- Pushes and pulls a small platform from a crank, between two fixed-size steel balls of 2 mm.
- Ball centres: 76 mm apart. All rods of a set must match, or the platform tilts.
- Rubber rings press each end on its ball with 2.4 N. They pull on collars that are glued on, starting 13.5 mm from each ball centre.
- The load adds at most about 0.7 N of pull.
- Motion: up to 72° about a ball. A flat face lies 0.8 mm behind the ball's centre and must not be touched.
- The joint is greased and must have no play.
- Clean room-temperature bench.
- 180 a year.

A ball pressed into a cone centres itself and has no play, so each end needs only a good cone. Brass tube, 2 mm outside and 1 mm inside, already has a central bore for the spotting drill to follow, and brass runs well on greased steel.

The cone is 90° and opens to 1.6 mm. A 2 mm ball then bears on a 1.41 mm circle, clear of both the bore's edge and the mouth. The tube's end stands 0.61 mm from the ball's centre, so the length is 76 − 2 × 0.614 = 74.77 mm. Both ends are faced to that length after sawing and the cones cut to one depth, which is what makes the rods match.

At 72° a square-cut end would pass the flat face with only 0.04 mm to spare. Tapering the last 0.4 mm down to 1.7 mm raises that to about 0.16 mm.

The part in CadQuery (millimetres):

```python
"""Rod. Brass tube; the balls run in its chamfered bore. z runs along the tube from one end, whose ball has its centre at z = -0.61."""

from math import radians, sin, tan
import cadquery as cq

ROD_L = 76  # between ball centres
BALL_D = 2
ROD_D, ROD_BORE = 2, 1
CUP_ANGLE, CUP_MOUTH = 90, 1.6  # the ball bears on a 1.4 circle, clear of bore and mouth
TIP_D, TIP_L = 1.7, 0.4  # the tapered tip clears the flat face behind the ball at 72 degrees
CUP_APEX = BALL_D / 2 / sin(radians(CUP_ANGLE / 2))
CUP_DEPTH = CUP_MOUTH / 2 / tan(radians(CUP_ANGLE / 2))
ROD_END = CUP_APEX - CUP_DEPTH
TUBE_L = ROD_L - 2 * ROD_END

cone = (CUP_MOUTH - ROD_BORE) / 2 / tan(radians(CUP_ANGLE / 2))
end = [(ROD_BORE / 2, cone), (CUP_MOUTH / 2, 0), (TIP_D / 2, 0), (ROD_D / 2, TIP_L)]

result = (
    cq.Workplane("XZ")
    .polyline(end + [(r, TUBE_L - z) for r, z in end[::-1]])
    .close()
    .revolve(360, (0, 0, 0), (0, 1, 0))
)
```
